Closes a palm-sized drone from above; 300,000 a year. Datum: the seam with the lower shell, centre line, x forward.

- Rim below: wall 0.9 mm; half-widths 16.2 at x 60.2, 26.3 at 47.4, 28.8 at 8.6, 19.8 at 0.3, 17.7 at −47, 13 at −60.3. The nose bows to 62.5.
- Towers with 1.9 mm screw holes end 1.45 below the seam at (42, ±18.5), (−49, 0), (20, ±22.5). The last two stand inside arm-hinge posts, 5.6 outside, 3.7 inside, 1.3 above the seam. Arm roots there push up: 5 N at 75 mm.
- Switch plunger at (−0.5, 0), top 2.45 up, travel 0.25, worked by finger.
- Light window at (−22.9, 0): 24 x 4.2, flange 1.1 thick with 1.7 holes at y ±4.4.
- 6 mm foam pad, top 2.15 up, at (−19.5, −10).
- Light boards 26 and 16 wide, tops 1.45 up, at x 55.6, −55.
- Folded blades pass 7 up beyond y 15.

This is a visible cover with many small seats inside, so I mould it in ABS with walls of 0.9 mm. A crowned middle panel breaks into two falling facets near y 15, which keeps the flanks under the folded blades.

The power button is part of the shell: an 8.1 mm disc on a tongue 3 mm wide, with a 0.7 mm gap round it. No separate cap or spring is needed. Its rod ends 0.15 mm above the plunger.

Round each hinge post an 8 mm ring takes the post's end and bears on the arm's root. A slimmer boss inside the post receives the screw. All five screw bosses are cored up to the roof against sink marks.

Six ribs reach 1.2 mm below the seam and locate the shell inside the rim. Two 1.5 mm pegs pass through the window's flange and are heat-staked. A ring gives the foam pad its seat, and four short ribs keep the light boards down.

The model, in FreeCAD:

```python
"""Top shell. The seam with the lower shell lies at z = 40.05. The window's pegs are drawn staked; make_top_shell(staked=False) gives them straight, as moulded."""

import FreeCAD as App
import Part
from FreeCAD import Vector
from math import degrees, hypot, radians, sqrt, tan

SIDES = (1, -1)
WALL = 0.9
DRAFT = 0.6
SLIP = 0.1
REST = 0.05
SHELL_SCREW = dict(pilot=1.35, boss=3.8)  # cross-head tapping screw ST1.7
TOWER_D = 5.6
TOWER_RISE = 3.15
FRONT_Z, REAR_Z = 43.0, 21.0  # top faces of the arms
ROOT_TOP = -3.0
ROOT_LOW = -7.5
TOP_SEAM, LOW_SEAM = FRONT_Z + ROOT_TOP + REST, REAR_Z + ROOT_TOP + REST
DECK = FRONT_Z + ROOT_LOW - REST
NOSE_X, NOSE_CORNER, NOSE_CORNER_R = 62.5, (60.2, 16.2), 5.0
FLANK = [(47.4, 26.3), (8.6, 28.8), (0.3, 19.8), (-47.0, 17.7), (-60.3, 13.0)]
ROOF = [(-63, 44.4, 12.0, 43.7, 0.80), (-42, 46.2, 13.7, 45.4, 0.72), (-21, 47.2, 14.7, 46.3, 0.56), (0, 47.6, 15.4, 46.7, 0.38),
        (21, 47.4, 15.9, 46.5, 0.35), (42, 46.3, 15.9, 45.4, 0.34), (63, 43.1, 15.2, 42.4, 0.34)]  # x, crown z, crease y, crease z, fall of the facet
CREASE_R, ROOF_EDGE_R = 4.0, 0.7
SLOT_X, SLOT_LENGTH, SLOT_WIDTH, WINDOW_SEAT = -22.9, 24.2, 4.4, 44.4
WINDOW_PEG_Y, WINDOW_FLANGE, PEG_D, PEG_HEAD = 4.4, 1.1, 1.5, (2.8, 0.4)
BUTTON_X, BUTTON_D, BUTTON_GAP, TONGUE_X, TONGUE_WIDTH = -0.5, 8.1, 0.7, -7.2, 3.0
SYMBOL_R, SYMBOL_LINE, SYMBOL_Z = 2.4, 0.6, 47.15
ROD_X, BUTTON_LASH = BUTTON_X + 0.6, 0.15  # the button's rod, set away from the tongue, and its gap over the switch
TAIL_SCREW = (-49.0, 0.0)
TOP_SCREWS = [(42.0, 18.5), (42.0, -18.5), TAIL_SCREW]  # besides those through the hinges
LIP_RIBS = (-20.0, -4.0, 44.0)
NOSE_LIGHT_X, NOSE_LIGHT_LENGTH, TAIL_LIGHT_X, TAIL_LIGHT_LENGTH, LIGHT_HEIGHT = 55.2, 26.0, -54.6, 16.0, 6.0
BOARD_THICK = 0.8
POST_BOSS_D = 3.5
POST_RING_D = 8.0
FRONT = dict(hinge=(20.0, 22.5))
BOARD_Z = 37.4
BOARD_TOP = BOARD_Z + BOARD_THICK
BAROMETER_AT = (-19.5, -10.0)
BAROMETER_HIGH = 1.0
FOAM_SIZE = (6.0, 6.0, 3.0)
SWITCH_HIGH = 4.3
FOAM_Z = BOARD_TOP + BAROMETER_HIGH


def tapered(start, end):
    """The solid between two outlines of like edges, with flat and conical sides."""
    faces = [Part.Face(start), Part.Face(end)]
    for a, b in zip(start.Edges, end.Edges):
        a0, a1 = a.valueAt(a.FirstParameter), a.valueAt(a.LastParameter)
        b0, b1 = b.valueAt(b.FirstParameter), b.valueAt(b.LastParameter)
        if isinstance(a.Curve, Part.Circle):
            angle = degrees(a.LastParameter - a.FirstParameter)
            faces.append(Part.LineSegment(a0, b0).toShape().revolve(a.Curve.Center, a.Curve.Axis, angle))
        else:
            faces.append(Part.Face(Part.makePolygon([a0, a1, b1, b0, a0])))
    return Part.Solid(Part.Shell(faces))


def rectangle(x0, x1, y0, y1, z):
    return Part.makePolygon([Vector(x0, y0, z), Vector(x1, y0, z), Vector(x1, y1, z), Vector(x0, y1, z), Vector(x0, y0, z)])


def block(x0, x1, y0, y1, z0, z1, draft=DRAFT):
    """A rectangular block from z0 to z1. It narrows toward z1."""
    by = abs(z1 - z0) * tan(radians(draft))
    return tapered(rectangle(x0, x1, y0, y1, z0), rectangle(x0 + by, x1 - by, y0 + by, y1 - by, z1))


def slot(length, width, x, z):
    """The outline of a slot along x, with round ends."""
    r, c = width / 2, (length - width) / 2
    a, b = Vector(x - c, -r, z), Vector(x + c, -r, z)
    d, e = Vector(x + c, r, z), Vector(x - c, r, z)
    return Part.Wire([
        Part.LineSegment(a, b).toShape(),
        Part.Arc(b, Vector(x + c + r, 0, z), d).toShape(),
        Part.LineSegment(d, e).toShape(),
        Part.Arc(e, Vector(x - c - r, 0, z), a).toShape(),
    ])


def boss(at, d, z0, z1, draft=None):
    """A round boss or hole, d across at z0. It narrows toward z1: by the usual draft if it is over 3 high."""
    high = abs(z1 - z0)
    draft = (DRAFT if high > 3 else 0) if draft is None else draft
    base = Vector(at[0], at[1], min(z0, z1))
    if not draft:
        return Part.makeCylinder(d / 2, high, base)
    end = d / 2 - high * tan(radians(draft))
    low, top = (d / 2, end) if z1 > z0 else (end, d / 2)
    return Part.makeCone(low, top, high, base)


def ring(at, outer, inner, z0, z1):
    """A round ring whose wall narrows toward z1."""
    return boss(at, outer, z0, z1, DRAFT).cut(boss(at, inner, z0, z1, -DRAFT))


def lead_in(at, d, z, way, size=0.3):
    """The chamfer at a hole's mouth; `way` is the direction in z into the hole."""
    return boss(at, d + 2 * size, z, z + way * 1.3 * size, 45)


def hinge_at(arm, side):
    return arm["hinge"][0], side * arm["hinge"][1]


def hinge_socket(arm, side, seam):
    """In the room under a roof: the ring that takes the post's end and bears on the knuckle."""
    return ring(hinge_at(arm, side), POST_RING_D, TOWER_D - 0.16, seam + 9, seam - WALL)


def body_plan(inset, z):
    """The outline of the body at height z, moved inward, with mitred corners."""
    points = [Vector(x, y, z) for x, y in [NOSE_CORNER, *FLANK]]
    ways = [(b - a).normalize() for a, b in zip(points, points[1:])] + [Vector(0, -1, 0)]
    normals = [Vector(-w.y, w.x, 0) for w in ways]
    corners = [p + (m + n) * (inset / (1 + m.dot(n))) for p, m, n in zip(points[1:], normals, normals[1:])]

    # the round between the nose's arc and the flank
    sag = NOSE_X - NOSE_CORNER[0]
    nose_r = (NOSE_CORNER[1] ** 2 + sag ** 2) / (2 * sag)
    hub = Vector(NOSE_X - nose_r, 0, z)
    start = points[0] + normals[0] * NOSE_CORNER_R - hub
    along = start.dot(ways[0])
    t = -along - sqrt(along ** 2 - start.dot(start) + (nose_r - NOSE_CORNER_R) ** 2)
    centre = hub + start + ways[0] * t
    to_nose = (centre - hub).normalize()
    to_flank = normals[0] * -1
    to_middle = (to_nose + to_flank).normalize()

    left = [centre + d * (NOSE_CORNER_R - inset) for d in (to_nose, to_middle, to_flank)] + corners
    right = [Vector(p.x, -p.y, z) for p in left]
    return Part.Wire([
        Part.Arc(right[0], Vector(NOSE_X - inset, 0, z), left[0]).toShape(),
        Part.Arc(left[0], left[1], left[2]).toShape(),
        *Part.makePolygon(left[2:] + right[:1:-1]).Edges,
        Part.Arc(right[2], right[1], right[0]).toShape(),
    ])


def body(inset, z0, z1, draft):
    by = (z1 - z0) * tan(radians(draft))
    return tapered(body_plan(inset, z0), body_plan(inset + by, z1))


def flank_y(x):
    (x0, y0), (x1, y1) = next((a, b) for a, b in zip(FLANK, FLANK[1:]) if a[0] >= x >= b[0])
    return y0 + (y1 - y0) * (x - x0) / (x1 - x0)


def roof(sunk=0.0):
    """All that lies under the top shell's crowned middle panel and its two facets."""
    sections, half = [], 31
    for x, crown, y, z, fall in ROOF:
        z -= sunk * hypot(1, fall)
        side = [(y, z), (half, z - fall * (half - y)), (half, LOW_SEAM)]
        points = [Vector(x, u, v) for u, v in [*side, *[(-u, v) for u, v in side[::-1]]]]
        panel = Part.Arc(points[-1], Vector(x, 0, crown - sunk), points[0]).toShape()
        sections.append(Part.Wire([*Part.makePolygon(points).Edges, panel]))
    return Part.makeLoft(sections, True, False, False, 8)


def roof_edges(shell, faces):
    """The edges that bound so many of the roof's faces: 2 for its creases, 1 for its eaves."""
    top = [f for f in shell.Faces if all(v.Z > TOP_SEAM + 0.1 for v in f.Vertexes)]
    found = [e for f in top for e in f.Edges]
    edges = []
    for e in found:
        if sum(e.isSame(o) for o in found) == faces and not any(e.isSame(o) for o in edges):
            edges.append(e)
    return edges


def top_screws():
    return [*TOP_SCREWS, *[hinge_at(FRONT, s) for s in SIDES]]


def make_top_shell(staked=True):
    sky = ROOF[3][1] + 2
    inner_roof, middle_roof = roof(WALL), roof(WALL / 2)

    shell = body(0, TOP_SEAM, sky, 2).common(roof())
    shell = shell.makeFillet(CREASE_R, roof_edges(shell, 2))
    shell = shell.makeFillet(ROOF_EDGE_R, roof_edges(shell, 1))

    # the room inside, less what hangs from the roof
    room = body(WALL, TOP_SEAM, sky, 2).common(inner_roof)
    hanging = [boss((BUTTON_X, 0), BUTTON_D + BUTTON_GAP, sky, SYMBOL_Z - WALL, 0)]
    for side in SIDES:
        hanging.append(hinge_socket(FRONT, side, TOP_SEAM))
    # the barometer's foam is stuck under this ring
    hanging.append(ring(BAROMETER_AT, FOAM_SIZE[0], FOAM_SIZE[0] - 2.4, sky, FOAM_Z + FOAM_SIZE[2]))
    length, width = SLOT_LENGTH + 2 * WALL, SLOT_WIDTH + 2 * WALL
    by = (sky - WINDOW_SEAT) * tan(radians(DRAFT))
    hanging.append(tapered(slot(length, width, SLOT_X, sky), slot(length - 2 * by, width - 2 * by, SLOT_X, WINDOW_SEAT)))
    for x, length in ((NOSE_LIGHT_X + BOARD_THICK / 2, NOSE_LIGHT_LENGTH), (TAIL_LIGHT_X - BOARD_THICK / 2, TAIL_LIGHT_LENGTH)):
        for y in (length / 2 - 2, 2 - length / 2):
            hanging.append(block(x - 1.5, x + 1.5, y - 0.55, y + 0.55, sky, DECK + LIGHT_HEIGHT + 2 * SLIP))
    for part in hanging:
        room = room.cut(part)
    shell = shell.cut(room)

    for side in SIDES:
        shell = shell.cut(lead_in(hinge_at(FRONT, side), TOWER_D, TOP_SEAM, 1, 0.2))
    low = DECK + TOWER_RISE
    for at in top_screws():
        d = (SHELL_SCREW["boss"] if at in TOP_SCREWS else POST_BOSS_D) + 0.2
        shell = shell.fuse(boss(at, d, sky, low).common(middle_roof))
        shell = shell.cut(boss(at, SHELL_SCREW["pilot"], low, low + 3, 0))
        shell = shell.cut(lead_in(at, SHELL_SCREW["pilot"], low, 1, 0.2))
        # cored up to the roof, which would sink otherwise
        shell = shell.cut(boss(at, SHELL_SCREW["pilot"], low + 3, sky).common(inner_roof))

    for side in SIDES:
        for x in LIP_RIBS:  # they locate the shell in the lower one
            y = flank_y(x) - WALL - 0.1
            y0, y1 = sorted((side * (y - 1.6), side * (y + 0.5)))
            rib = block(x - 0.7, x + 0.7, y0, y1, sky, TOP_SEAM)
            y0, y1 = sorted((side * (y - 1.45), side * y))
            rib = rib.fuse(block(x - 0.58, x + 0.58, y0, y1, TOP_SEAM, TOP_SEAM - 1.2, 3))
            shell = shell.fuse(rib.common(middle_roof))
        peg, under = (SLOT_X, side * WINDOW_PEG_Y), WINDOW_SEAT - WINDOW_FLANGE  # heat-staked over the light window
        shell = shell.fuse(boss(peg, PEG_D + 1.8, WINDOW_SEAT + 2, WINDOW_SEAT, 2))
        shell = shell.fuse(boss(peg, PEG_D, WINDOW_SEAT, under))
        d = PEG_HEAD[0] if staked else PEG_D
        shell = shell.fuse(boss(peg, d, under, under - PEG_HEAD[1] * (PEG_HEAD[0] / d) ** 2))
    high = sky - WINDOW_SEAT
    shell = shell.cut(Part.Face(slot(SLOT_LENGTH, SLOT_WIDTH, SLOT_X, WINDOW_SEAT)).extrude(Vector(0, 0, high)))

    # the gap round the power button and its tongue
    button = (BUTTON_X, 0)
    length, width = BUTTON_X - TONGUE_X, TONGUE_WIDTH + 2 * BUTTON_GAP
    gap = boss(button, BUTTON_D + 2 * BUTTON_GAP, WINDOW_SEAT, sky, 0)
    gap = gap.fuse(Part.makeBox(length, width, high, Vector(TONGUE_X, -width / 2, WINDOW_SEAT)))
    gap = gap.cut(boss(button, BUTTON_D, WINDOW_SEAT, sky, 0))
    gap = gap.cut(Part.makeBox(length, TONGUE_WIDTH, high, Vector(TONGUE_X, -TONGUE_WIDTH / 2, WINDOW_SEAT)))
    shell = shell.cut(gap)

    # the on-off sign
    sign = boss(button, 2 * SYMBOL_R + SYMBOL_LINE, SYMBOL_Z, SYMBOL_Z + WALL, 0)
    sign = sign.cut(boss(button, 2 * SYMBOL_R - SYMBOL_LINE, SYMBOL_Z, SYMBOL_Z + WALL, 0))
    sign = sign.cut(Part.makeBox(2 * SYMBOL_R, 4 * SYMBOL_LINE, WALL, Vector(BUTTON_X, -2 * SYMBOL_LINE, SYMBOL_Z)))
    sign = sign.fuse(Part.makeBox(SYMBOL_R + SYMBOL_LINE, SYMBOL_LINE, WALL, Vector(BUTTON_X, -SYMBOL_LINE / 2, SYMBOL_Z)))
    shell = shell.cut(sign)

    shell = shell.fuse(boss((ROD_X, 0), 2.2, SYMBOL_Z - 0.4, BOARD_TOP + SWITCH_HIGH + BUTTON_LASH))  # the button's push rod
    return shell.removeSplitter()


result = make_top_shell()
Part.show(result)
```
